Holds the spray pump in the landing gear of a drone, between a cross tube and a tank rail. Datum: the skid's axis midway between the legs; x along the skid, v up the legs, in mm.
- Cross tube: 14 mm, along x at v 90. Two clamps, 10 wide, press the part against its inner side at x −52 and 48, with M3 screws from outside at v 75 and 105. A tube fitting fills x −42.5 to −13.5.
- Tank rail: M4 screw at (18, 254), in a seat 18.5 wide. The seat's floor lies 2 mm further in than the tube's inner side.
- Pump: 123 × 76, centred at (12, 170), on the inner side. M4 screws from outside at x −42 and 66, v 140 and 178.
- The pump weighs 0.39 kg, 8 N at full thrust, and vibrates.
- Wet, with chemicals.
- 60 a year.

Tube and seat lie 2 mm apart in depth, so a flat 2 mm sheet touches both without a bend. I laser-cut it from 6061-T6; for 8 N strength is no issue, and the shape only has to be steady.

A clamp on a round tube can turn. The tab at the top, 18 mm wide and screwed down in its 18.5 mm seat, stops that, and the two feet stop the plate from swinging in its own plane.

The body, 124 × 100 mm, backs the pump's flange, with the screw holes 8 mm from its ends. The feet are 14 mm wide, so the left one passes the tube fitting with 2.5 mm to spare. That foot stands at the body's edge, so a short slanting strut leads it into the corner.

The clamp screws go into self-clinching nuts in 4.2 mm holes. The round end of the slanting strut would fill 0.1 mm of the left foot's upper hole, at (−52, 105), and keep the nut out. So the program cuts that hole again, at its full 4.2 mm, after the strut and the foot are joined. Two slots of 30 × 20 mm behind the pump save about 6 g.

CAD program (build123d, mm):

```python
"""Pump plate."""

from build123d import *

CLEAR = {3: 3.4, 4: 4.5, 5: 5.5}  # clearance holes of metric screws
CLINCH_HOLE = 4.2  # seat of a self-clinching M3 nut
SHEET = 2
RUNG_V = 90
RAIL_V = 254
CAP_CLAMP_PITCH = 30
PLATE_X, PLATE_V, PLATE_CORNER = (-50, 74), (114, 214), 14
PLATE_MID = sum(PLATE_X) / 2
PLATE_EYES, PLATE_EYE = [(PLATE_MID + x, 196) for x in (-34, 34)], (30, 20)
FEET_X = (-52, 48)
STALK_W = 14
TAB_X = 18
TAB_W = 18
PUMP_V = 170
PUMP_SCREWS = [(x, z) for x in (-54, 54) for z in (-30, 8)]


def stalk(x, top):
    """The foot by which a plate stands on a rung, up to the height top."""
    bottom = RUNG_V - CAP_CLAMP_PITCH / 2 - STALK_W / 2
    with BuildSketch() as s:
        with Locations((x, (top + bottom) / 2)):
            SlotOverall(top - bottom, STALK_W, rotation=90)
        with Locations((x, RUNG_V)):
            with GridLocations(0, CAP_CLAMP_PITCH, 1, 2):
                Circle(CLINCH_HOLE / 2, mode=Mode.SUBTRACT)
    return s.sketch


def tab(x, bottom):
    """What hangs a plate on a tank rail, down to the height bottom."""
    with BuildSketch() as s:
        SlotCenterPoint((x, (bottom + RAIL_V) / 2), (x, RAIL_V), TAB_W)
        with Locations((x, RAIL_V)):
            Circle(CLEAR[4] / 2, mode=Mode.SUBTRACT)
    return s.sketch


with BuildPart() as p:
    with BuildSketch():
        with Locations((PLATE_MID, sum(PLATE_V) / 2)):
            RectangleRounded(PLATE_X[1] - PLATE_X[0], PLATE_V[1] - PLATE_V[0], PLATE_CORNER)
        knee, hip = Vector(FEET_X[0], PLATE_V[0]), Vector(PLATE_X[0] + PLATE_CORNER, PLATE_V[0] + PLATE_CORNER)
        SlotCenterPoint((knee + hip) / 2, hip, STALK_W)
        add(stalk(FEET_X[0], knee.Y + STALK_W / 2))
        with Locations((FEET_X[0], RUNG_V + CAP_CLAMP_PITCH / 2)):  # cut again, as the strut's round end reaches into this nut's hole
            Circle(CLINCH_HOLE / 2, mode=Mode.SUBTRACT)
        add(stalk(FEET_X[1], PLATE_V[0] + STALK_W))
        add(tab(TAB_X, PLATE_V[1]))
        with Locations(*PLATE_EYES):
            SlotOverall(*PLATE_EYE, mode=Mode.SUBTRACT)
        with Locations(*[(PLATE_MID + x, PUMP_V + v) for x, v in PUMP_SCREWS]):
            Circle(CLEAR[4] / 2, mode=Mode.SUBTRACT)
    extrude(amount=SHEET)

result = p.part
```
